- Joins a drone's landing leg to the middle of its skid.
- Datum: where their axes cross at right angles; z runs up the leg, y along the skid. The leg leans 15° from vertical.
- Leg: tube of 25 mm, its end face at z = 14, with a 3.2 mm hole along y at z = 36.
- Skid: tube of 18 mm, passing through, with a 3.2 mm hole along x at y = 0.
- The ground is 17 mm below the skid's axis. Foam sleeves cover the skid from 185 mm out.
- In a hard landing each half of the skid is pushed up with 550 N, 255 mm from the middle, and the leg carries 1.1 kN.
- Neither tube may turn or pull out.
- 240 a year, on rough ground.

The skid needs a long grip and the leg a deep socket, so the part is a barrel with a boss on it. I mill it from 6061-T6.

The barrel is 52 mm long and 24 mm across, with a bore of 18.1 mm. That shortens each half of the skid's free length by 26 mm. With the skid unloaded, the part's lowest edge is almost 4 mm off level ground. In a hard landing it touches, because 550 N bends each half of the skid, 18 x 1.5 mm in 7075-T6, up by about 12 mm. The block then takes the rest of the load straight into the leg, and its anodising gets scuffed. The boss is 31 mm across and ends at z = 48, so the leg stands 34 mm deep in a 25.1 mm bore. Almost 5 mm of metal remains between the leg's end and the skid's bore, and that web carries the 1.1 kN.

One M3 bolt through each tube stops it turning or pulling out, and bonding fills the 0.1 mm of play. Flats 29.2 mm apart on the boss and 25 mm apart on the block below give heads and nuts a level seat. The bores have lead-ins for the tubes, and it is anodised all over.

CAD program (build123d, mm):

```python
"""Skid tee. Origin on the skid's axis; z runs up the leg."""

import math
from build123d import *

LEAD_IN = 0.5
TUBE_PLAY = 0.1
CROSS_D = 3.2  # holes of the M3 cross bolts
UP, DOWN = (0, 0, 1), (0, 0, -1)
ON_FLOOR = (Align.CENTER, Align.CENTER, Align.MIN)
HUB_Z, HUB_GAP, PLATE_T = 697, 50, 3  # the hub's middle over the ground, the gap between its plates, and their thickness
HUB_FLOOR = HUB_Z - HUB_GAP / 2
HUB_UNDER = HUB_FLOOR - PLATE_T
SPLAY = 15
LEG_D = 25
LEG_BOSS = 31
LEG_FLATS = 29.2
LEG_SEAT = 14
SKID_D = 18
SKID_SLEEVE_D = 34
TEE_BARREL, TEE_L, TEE_BLOCK, TEE_H, TEE_CROSS = 24, 52, 13, 48, 36
LEG_AXIS = (HUB_UNDER - SKID_SLEEVE_D / 2) / math.cos(math.radians(SPLAY))
LEG_L = 647
TEE_SEAT = LEG_AXIS - LEG_SEAT - LEG_L


def drill(at, along, d, depth):
    with Locations(Plane(at, z_dir=along)):
        Cylinder(d / 2, depth, align=ON_FLOOR, mode=Mode.SUBTRACT)


def lead_in(at, along, d):
    with Locations(Plane(at, z_dir=along)):
        Cone(d / 2 + LEAD_IN, d / 2, LEAD_IN, align=ON_FLOOR, mode=Mode.SUBTRACT)


def near(vertices, *points):
    return [min(vertices, key=lambda v: math.hypot(v.X - x, v.Y - y)) for x, y in points]


def tee_boss_sketch():
    with BuildSketch() as boss:
        Circle(LEG_BOSS / 2)
        Rectangle(2 * LEG_BOSS, LEG_FLATS, mode=Mode.INTERSECT)
    return boss.sketch


TEE_HALF = TEE_BARREL / 2 + 0.5


def tee_block_sketch():
    a, b = TEE_HALF, LEG_BOSS / 2
    with BuildSketch() as side:
        with BuildLine():
            Polyline((-a, -a), (a, -a), (a, 4), (b, TEE_BLOCK - 1), (b, TEE_BLOCK), (-b, TEE_BLOCK), (-b, TEE_BLOCK - 1), (-a, 4), close=True)
        make_face()
        fillet(near(side.vertices(), (-a, -a), (a, -a)), 9)
        fillet(near(side.vertices(), (-a, 4), (a, 4)), 6.5)
    return side.sketch


with BuildPart() as tee:
    extrude(Plane.XZ * tee_block_sketch(), LEG_FLATS / 2, both=True)
    extrude(Plane.XY.offset(TEE_BLOCK) * tee_boss_sketch(), TEE_H - TEE_BLOCK)
    Cylinder(TEE_BARREL / 2, TEE_L, rotation=(90, 0, 0))
    drill((0, 0, TEE_SEAT), UP, LEG_D + TUBE_PLAY, TEE_H)
    lead_in((0, 0, TEE_H), DOWN, LEG_D + TUBE_PLAY)
    drill((0, -TEE_L / 2, 0), (0, 1, 0), SKID_D + TUBE_PLAY, TEE_L)
    lead_in((0, TEE_L / 2, 0), (0, -1, 0), SKID_D + TUBE_PLAY)
    drill((0, -LEG_BOSS, TEE_CROSS), (0, 1, 0), CROSS_D, 2 * LEG_BOSS)
    drill((-LEG_BOSS, 0, 0), (1, 0, 0), CROSS_D, 2 * LEG_BOSS)

result = tee.part
```
